A guitar's strings cross this part just before they are anchored, and it sets their height. It stands in a slot in the bridge, 2.53 mm wide, 4.5 mm deep and 84 mm long; take the middle of the slot's floor as datum.

The outer strings cross 29 mm each side of the middle. Their undersides must be 8.2 mm above the floor on the bass side and 6.4 mm on the treble side, with the others on a straight line between. The strings' sounding length ends at the slot's centre line.

Each string bends by 30 to 40° here, and presses down with up to 50 N and forward with up to 20 N. At least half of the height must stay in the slot. The owner changes the string height by taking the part out by hand and filing or replacing it, so nothing may fix it. 5,000 a year.

A straight, sloping top edge gives all six heights at once. The blade is 8.6 mm high at the bass end and 6.0 mm at the treble end, over a length of 80 mm, which puts the outer strings at 8.2 and 6.4 mm. The 4.5 mm slot holds 52% of the tall end and more everywhere else.

It is 2.5 mm thick, 0.03 mm under the slot. That lets it slide in by hand, yet it can hardly lean under the forward pull. The strings hold it down.

Both long upper edges are rounded to 1 mm. A narrow crown 0.5 mm wide remains on the centre line, so the string ends where it should and does not bend over a sharp corner. The foot has 0.4 mm chamfers, which lead it into the slot and keep it clear of the corners of the floor.

The material is melamine: hard enough to pass on vibration and resist the wound strings, and easily filed. It is milled from a blank.

The model, in OpenSCAD:

```openscad
// Saddle.

$fn = 96;

SADDLE_L = 80;
SADDLE_T = 2.5;
SADDLE_R = 1;
SADDLE_LEAD = 0.4;
SADDLE_BASS = 8.6;
SADDLE_TREBLE = 6;

over = 1;  // overrun of the intersected bars
slope = atan((SADDLE_BASS - SADDLE_TREBLE) / SADDLE_L);

// Bar along X with its top at z = 0 and both upper edges rounded
module rounded_bar() {
    depth = SADDLE_BASS + over;
    translate([-over, 0, 0])
        rotate([90, 0, 90])
            linear_extrude(SADDLE_L + 2 * over)
                hull() {
                    for (side = [-1, 1])
                        translate([side * (SADDLE_T / 2 - SADDLE_R), -SADDLE_R])
                            circle(r = SADDLE_R);
                    translate([-SADDLE_T / 2, -depth])
                        square([SADDLE_T, depth - SADDLE_R]);
                }
}

// Trough with 45 degree walls: trims the ends, the base and the lead-in chamfers
module lead_trough() {
    base = SADDLE_T / 2 - SADDLE_LEAD;
    height = SADDLE_BASS + over;
    translate([-SADDLE_L / 2, 0, 0])
        rotate([90, 0, 90])
            linear_extrude(SADDLE_L)
                polygon([
                    [-base, 0],
                    [base, 0],
                    [base + height, height],
                    [-base - height, height]
                ]);
}

module saddle() {
    intersection() {
        translate([-SADDLE_L / 2, 0, SADDLE_BASS])
            rotate([0, slope, 0])
                rounded_bar();
        lead_trough();
    }
}

saddle();
```
